- A small air cylinder swings by up to 10° each way as it lifts a lever. This part hangs the cylinder on a fixed plate.
- Cylinder: 16 mm bore, 121 N at 6 bar. Its threaded nose is M16 × 1.5 and 17 mm long; the cap behind it is 20 mm in diameter.
- The cylinder's axis runs parallel to the plate, 16.15 mm in front of its face.
- Swing axis: square to the plate and through the cylinder's axis. It is an 8 mm shoulder screw that turns in the plate, with an M5 thread 6 mm long.
- Clean, dry, a few thousand strokes a day.
- Quantity: 60 a year.

One block joins two threads at right angles: M16 × 1.5 for the cylinder's nose and M5 for the pivot screw. It is milled from 6061-T6 and anodised, since 121 N asks little of it.

The block is 15.9 mm thick along the cylinder, so nearly the whole 17 mm nose is in thread. It is 24 mm wide, which leaves 4 mm beside the M16 thread and covers the 20 mm cap.

The back face lies 16.05 mm from the cylinder's axis, 0.1 mm off the plate. The block can then swing freely, while the plate limits any tilt from the offset load of 121 N × 16 mm = 1.9 N m.

The M5 hole enters from that face and opens into the large bore. The wall there is 8 mm, so the screw's 6 mm thread ends before it can touch the nose.

The model, in build123d:

```python
"""Trunnion."""

from build123d import *

X, Y, Z = Vector(1, 0, 0), Vector(0, 1, 0), Vector(0, 0, 1)
CUT, UPWARD = Mode.SUBTRACT, (Align.CENTER, Align.CENTER, Align.MIN)


def aim(point, way, across=None):
    """A frame at point whose z runs along way."""
    return Location(Plane(origin=point, z_dir=way, x_dir=across))


T16 = 15.88
ARC_Y = 18.7
FOLDER_ROD_Y = 2.55


def outline(corners):
    """A flat shape through corners (u, v), or (u, v, radius) where the corner is rounded."""
    with BuildSketch() as shape:
        turn = sum(a[0] * b[1] - b[0] * a[1] for a, b in zip(corners, corners[1:] + corners[:1]))
        Polygon(*[c[:2] for c in (corners if turn > 0 else corners[::-1])], align=None)
        for u, v, radius in (c for c in corners if len(c) > 2):
            fillet(shape.vertices().sort_by_distance((u, v, 0))[0], radius)
    return shape.sketch


def rounded(u0, u1, v0, v1, radius):
    return [(u0, v0, radius), (u1, v0, radius), (u1, v1, radius), (u0, v1, radius)]


def prism(shape, way, start, end, mode=Mode.ADD):
    """Extrudes a sketch or a list of corners along X (drawn in y, z), Y (drawn in x, z) or Z (drawn in x, y)."""
    plane = Plane.YZ.offset(start) if way == X else Plane.XZ.offset(-start) if way == Y else Plane.XY.offset(start)
    extrude(plane * (outline(shape) if isinstance(shape, list) else shape), amount=end - start, dir=way, mode=mode)


def peg(points, way, d, length, mode=Mode.ADD):
    """Cylinders from each point along way."""
    with Locations(*[aim(p, way) for p in points]):
        Cylinder(d / 2, length, align=UPWARD, mode=mode)


def drill(points, way, d, depth):
    peg(points, way, d, depth, CUT)


back = ARC_Y - 0.1 - FOLDER_ROD_Y
with BuildPart() as part:
    prism(rounded(-12, back, -12, 12, 2), Z, -T16 / 2, T16 / 2)
    drill([(0, 0, -T16 / 2)], Z, 16, T16)  # M16 x 1.5, the cylinder's nose
    drill([(back, 0, 0)], -X, 5, back - 4)

result = part.part
```
